This is the load-bearing lower half of a quadcopter's folding arm, 50,000 a year, used outdoors. Take x from hinge to motor axis and z up from the hub's underside, in mm: a 2.5 pin carries the hub, with a clip at z 9.05; a sprung cam presses from below with two opposite lobes, 8.3 across and 1.5 high, 8° wide on top with 42° ramps, lying at 75.8° from x when folded; the arm opens 110° anticlockwise, and the body's stops fit a 10 wide neck leaving the hub at 22° toward +y. The motor stands at x 89.5, z 10.6, on a 15 foot with three M1.6 screws on a 9.5 circle, and gives 1 N of lift and 13 mN m; a cover closes the top on a plane rising 4.5° from z 4.5, with 1.4 screws at (28.6, 6.8) and (55.5, 3.8), and a 9 x 3 lamp lens and five leads lie inside at x 67.5 and along the arm.

Stiffness at low weight, and a hub that wears against a cam, point to glass-filled nylon, PA6-GF30. The leads must be laid in from above, so the arm is an open channel with 1 mm walls, injection moulded without side cores.

At the neck the channel alone has a second moment of about 23 mm⁴. One newton 80 mm away then gives 80 x 2.9 / 23 = 10 MPa, before the cover helps.

The hub's floor is 2.5 mm thick because the notches take 1.5 mm of it. There are two pairs: one for folded, and one at 115°, 5° past the stop, so that the cam keeps the open arm pressed home. A sleeve with a 2.65 mm bore rises to the clip and gives the hub its full 9 mm of bearing length.

The motor stands on a raised 1.6 mm plate, with its screws reached from a well below. The two cover screws also enter from below, so their heads are hidden.

The model, in build123d:

```python
"""Front right arm."""

import math
from functools import cache
from build123d import *

WALL = 1.2  # fuselage shells
THIN = 1.0  # arms, camera, pack
PIN_DRAFT = 0.6  # bosses, ribs and bores
SIDES = (1, -1)  # right, left
SMALL_CLEAR = 1.6
SMALL_WELL = 3.1
DECK_Z = 35
DECK_TOP = DECK_Z + WALL
FRONT = dict(x=-27, y=17, z=DECK_TOP + 0.4, length=89.5, heading=14.2, travel=110, crank=1, stop=10, gusset=8.6)
REAR = dict(x=39, y=22.5, z=DECK_Z - 9.4, length=100, heading=172.3, travel=118, crank=-1, stop=14.7, gusset=4.8)
ENDS = {"front": FRONT, "rear": REAR}
HUB_R, HUB_H, HUB_FLOOR, SLEEVE_D = 5.5, 9, 2.5, 4.4
NECK_ANGLE, NECK_L, NECK_W, BEAM_W = 22, 21, 10, 9.4
DIHEDRAL, SEAM_Z, BEAM_BELOW, BEAM_ABOVE, BEAM_DRAFT = 4.5, 4.5, 4.2, 3.1, 4
POD_R, POD_Z, POD_TOP, MOUNT_Z, MOUNT_T = 11, 6.3, 15.6, 10.6, 1.6
POD_KEYS, POD_KEY_TOP = (65, 120, 240, 295), 13.3  # ribs that centre the cover's ring on the motor, and end under the bell
LEG_BACK, LEG_L, LEG_W, LEG_DRAFT = 12, 7.6, 9, 2  # a landing leg on each rear arm; one on a front arm could not pass the rear arm as they open
ARM_SCREWS = (0.32, 0.62)  # shares of the length
LAMP_BACK = 22
LENS_L = 9
LENS_W = 3
PIN_D = 2.5
PIN_PLAY = 0.15
BARREL_BORE = 8.8
SLEEVE_H = HUB_H + 0.05
PRELOAD = 5  # the open notch lies this far past the stop, so that the cam keeps the arm against it
CAM_LIFT, CAM_CREST, CAM_RAMP = 1.5, 4, 42  # the ramps pull the arm home over its last 37 degrees; it takes 0.05 N m to fold it again
MOTOR_PCD = 9.5
MOTOR_SCREWS = [(MOTOR_PCD / 2 * math.cos(math.radians(a)), MOTOR_PCD / 2 * math.sin(math.radians(a))) for a in (0, 120, 240)]


def polar(r, angle):
    return r * math.cos(math.radians(angle)), r * math.sin(math.radians(angle))


def tan(angle):
    return math.tan(math.radians(angle))


def outline(corners, z=0, inset=0):
    """A face at height z through corners (x, y, radius), anticlockwise, drawn in by inset."""
    bends = []
    for before, (x, y, r), after in zip([corners[-1], *corners], corners, [*corners[1:], corners[0]]):
        come, go = Vector(x - before[0], y - before[1]).normalized(), Vector(after[0] - x, after[1] - y).normalized()
        turn = math.atan2(come.cross(go).Z, come.dot(go))
        inward = Vector(0, 0, 1).cross(come + go).normalized()
        corner = Vector(x, y, z) + inward * (inset / math.cos(turn / 2))
        r = max(r - math.copysign(1, turn) * inset, 0.3)
        reach = r * abs(math.tan(turn / 2))
        bends.append((corner - come * reach, corner + inward * math.copysign(r / math.cos(turn / 2) - r, turn), corner + go * reach))
    edges = [e for a, b in zip(bends, [*bends[1:], bends[0]]) for e in (Edge.make_three_point_arc(*a), Edge.make_line(a[2], b[0]))]
    return Face(Wire(edges))


def peg(at, d, z0, z1, draft=PIN_DRAFT):
    """A round boss or bore at (x, y): d across at z0, narrowing toward z1."""
    base = Plane((*at, z0), z_dir=(0, 0, math.copysign(1, z1 - z0)))
    if not draft:
        return Solid.make_cylinder(d / 2, abs(z1 - z0), base)
    return Solid.make_cone(d / 2, d / 2 - abs(z1 - z0) * tan(draft), abs(z1 - z0), base)


def pegs(places, d, z0, z1, draft=PIN_DRAFT):
    return [peg(at, d, z0, z1, draft) for at in places]


def pad(at, length, width, z0, z1, r=0, draft=PIN_DRAFT, turn=0):
    """A rib, pad or pocket at (x, y): length by width at z0, narrowing toward z1."""
    with BuildPart() as block:
        with BuildSketch(Plane((*at, z0), x_dir=(*polar(1, turn), 0), z_dir=(0, 0, math.copysign(1, z1 - z0)))):
            RectangleRounded(length, width, r) if r else Rectangle(length, width)
        extrude(amount=abs(z1 - z0), taper=draft)
    return block.part


def drafted(corners, z0, z1, draft=0, inset=0, at=None):
    """A plan drawn from z0 to z1. It has its size, less inset, at the height at (z0 if left out), and narrows toward z1."""
    at, way = z0 if at is None else at, math.copysign(tan(draft), z1 - z0)
    return Solid.make_loft([outline(corners, z, inset / math.cos(math.radians(draft)) + (z - at) * way).outer_wire() for z in (z0, z1)], ruled=True)


def level_edges(part, top):
    return part.faces().sort_by(Axis.Z)[-1 if top else 0].edges()


SEAM_PLANE = Plane((0, 0, SEAM_Z), x_dir=(1, 0, tan(DIHEDRAL)), z_dir=(-tan(DIHEDRAL), 0, 1))


def seam_z(x):
    return SEAM_Z + x * tan(DIHEDRAL)


def beam_y(end, x):
    """How far the beam's centre line stands aside."""
    knee_x, knee_y = polar(NECK_L, NECK_ANGLE)
    return min(x * tan(NECK_ANGLE), knee_y * (end["length"] - x) / (end["length"] - knee_x))


def beam(end, hand, way, inset):
    """The half of the beam above (way 1) or below (-1) its seam; it runs 1 past the seam."""
    length, knee_x = end["length"], polar(NECK_L, NECK_ANGLE)[0]
    neck, slim, flare = NECK_W / 2 / math.cos(math.radians(NECK_ANGLE)), length - 19, length - 4
    edge = lambda s: [(-s * NECK_W / 2 * math.sin(math.radians(NECK_ANGLE)), s * NECK_W / 2 * math.cos(math.radians(NECK_ANGLE)), 0),
                      (knee_x - s * 0.8, beam_y(end, knee_x) + s * (neck - 0.33), 19 + s * 5),
                      (slim, beam_y(end, slim) + s * BEAM_W / 2, 30), (flare, beam_y(end, flare) + s * 7.5, 0)]
    corners = [(x, hand * y, r) for x, y, r in edge(-1) + edge(1)[::-1]][::hand]
    depth = (BEAM_ABOVE if way > 0 else BEAM_BELOW) - inset
    with BuildPart() as half:
        add(drafted([(x, y, r or 3) for x, y, r in corners], -way * (1 + inset), way * depth, BEAM_DRAFT, inset, 0))
        fillet(level_edges(half, way > 0), 2 - inset)
    return half.part.moved(SEAM_PLANE.location)


def knuckle(x, r, z_end, edge, way, inset):
    """Half of the hub or of the motor pod, from 2 past the seam to z_end."""
    with BuildPart() as round_end:
        add(peg((x, 0), 2 * (r - inset + (2 + inset) * tan(1.5)), seam_z(x) - way * (2 + inset), z_end, 1.5))
        if edge - inset > 0.2:
            fillet(level_edges(round_end, way > 0), edge - inset)
    return round_end.part


def leg(end, hand, inset):
    x = end["length"] - LEG_BACK
    with BuildPart() as strut:
        add(pad((x, hand * beam_y(end, x)), LEG_L - 2 * inset, LEG_W - 2 * inset, seam_z(x) - 2, inset - end["z"], 3 - inset, LEG_DRAFT))
        if not inset:
            fillet(level_edges(strut, False), 1.2)
    return strut.part


@cache
def arm_skin(which, hand, way, inset=0):
    end = ENDS[which]
    hub_end, pod_end = (HUB_H - inset, POD_TOP) if way > 0 else (inset * HUB_FLOOR / THIN, POD_Z + inset)
    with BuildPart() as skin:
        add(beam(end, hand, way, inset))
        add(knuckle(0, HUB_R, hub_end, 0.6, way, inset))
        add(knuckle(end["length"], POD_R, pod_end, 0.4 if way > 0 else 2.4, way, inset))
        if which == "rear" and way < 0:
            add(leg(end, hand, inset))
    return skin.part


def arm_screws(end, hand):
    return [(k * end["length"], hand * beam_y(end, k * end["length"])) for k in ARM_SCREWS]


def screw_seat_z(x):
    return seam_z(x) - BEAM_BELOW + 1.4


def lamp_place(end, hand):
    """On the inner face of the beam's floor."""
    x = end["length"] - LAMP_BACK
    slant = math.degrees(math.atan(beam_y(end, x) / LAMP_BACK))
    return SEAM_PLANE.location * Location((x, hand * beam_y(end, x), THIN - BEAM_BELOW), (0, 0, -hand * slant))


def arm_wells(end, hand):
    wells = [peg(at, SMALL_WELL + 0.05, screw_seat_z(at[0]) - 2.5, screw_seat_z(at[0])) for at in arm_screws(end, hand)]
    return wells + [peg((end["length"], 0), MOTOR_PCD + 4.3, POD_Z - 1, MOUNT_Z - MOUNT_T, 4)]


def lobes(d, turn=0):
    """Two lobes within a diameter d, across the hinge axis: crests CAM_LIFT above z = 0, and helical ramps to both sides."""
    def section(y):
        flanks = [[(s * y * tan(CAM_CREST + k * CAM_RAMP), y, CAM_LIFT * (1 - k)) for k in (0, 0.3, 0.6, 0.9, 1.12)] for s in SIDES]
        return Wire([*map(Edge.make_spline, flanks), *(Edge.make_line(flanks[0][k], flanks[1][k]) for k in (0, -1))])

    lobe = Solid.make_loft([section(0.6), section(d / 2 + 1)], ruled=True) & peg((0, 0), d, -1, CAM_LIFT + 1, 0)
    return [lobe.rotate(Axis.Z, turn + half) for half in (0, 180)]


def detent_notches(end, side):
    """One pair of notches for the folded arm, and one just past the open stop."""
    return [notch for angle in (0, end["travel"] + PRELOAD) for notch in lobes(BARREL_BORE, -side * (end["heading"] + end["crank"] * angle))]


def pod_keys(end):
    """Ribs in the pod that rise inside the cover's ring."""
    length = end["length"]
    with BuildPart() as room:
        add(knuckle(length, POD_R, POD_Z + THIN / 2, 2.4, -1, THIN / 2))
        split(bisect_by=SEAM_PLANE, keep=Keep.BOTTOM)
        add(knuckle(length, POD_R, POD_TOP, 0, 1, THIN + 0.05))
    return [pad(tuple(Vector(length, 0) + Vector(*polar(POD_R - 2, a)))[:2], 2.7, THIN + 0.1, POD_Z, POD_KEY_TOP, turn=a) & room.part for a in POD_KEYS]


which = "front"
side = 1

end = ENDS[which]
hand, pod = side * end["crank"], (end["length"], 0)
with BuildPart() as arm:
    add(arm_skin(which, hand, -1))
    add(arm_skin(which, hand, -1, THIN), mode=Mode.SUBTRACT)
    split(bisect_by=SEAM_PLANE, keep=Keep.BOTTOM)
    add(peg((0, 0), 2 * HUB_R - THIN, 0.5, HUB_FLOOR, 4))
    add(peg((0, 0), SLEEVE_D + 0.15, HUB_FLOOR, SLEEVE_H))
    add(peg(pod, MOTOR_PCD + 6.4, POD_Z + 0.5, MOUNT_Z, 4))
    add(pod_keys(end))
    add([peg(at, SMALL_WELL + 2.1, screw_seat_z(at[0]) - 0.7, screw_seat_z(at[0]) + THIN) for at in arm_screws(end, hand)])
    add(arm_wells(end, hand), mode=Mode.SUBTRACT)
    add(pegs(arm_screws(end, hand), SMALL_CLEAR, 0, POD_TOP, 0), mode=Mode.SUBTRACT)
    add(pegs([(pod[0] + x, y) for x, y in MOTOR_SCREWS], 1.8, 0, POD_TOP, 0) + [peg(pod, 4.6, 0, POD_TOP, 0)], mode=Mode.SUBTRACT)
    add(peg((0, 0), PIN_D + PIN_PLAY, -1, POD_TOP, 0), mode=Mode.SUBTRACT)
    add(detent_notches(end, side), mode=Mode.SUBTRACT)
    lamp = lamp_place(end, hand)
    add(pad((lamp.position.X, lamp.position.Y), LENS_L + 0.35, LENS_W + 0.15, lamp.position.Z - 2, lamp.position.Z + 1, 1.4, 0, lamp.orientation.Z), mode=Mode.SUBTRACT)

result = arm.part
```
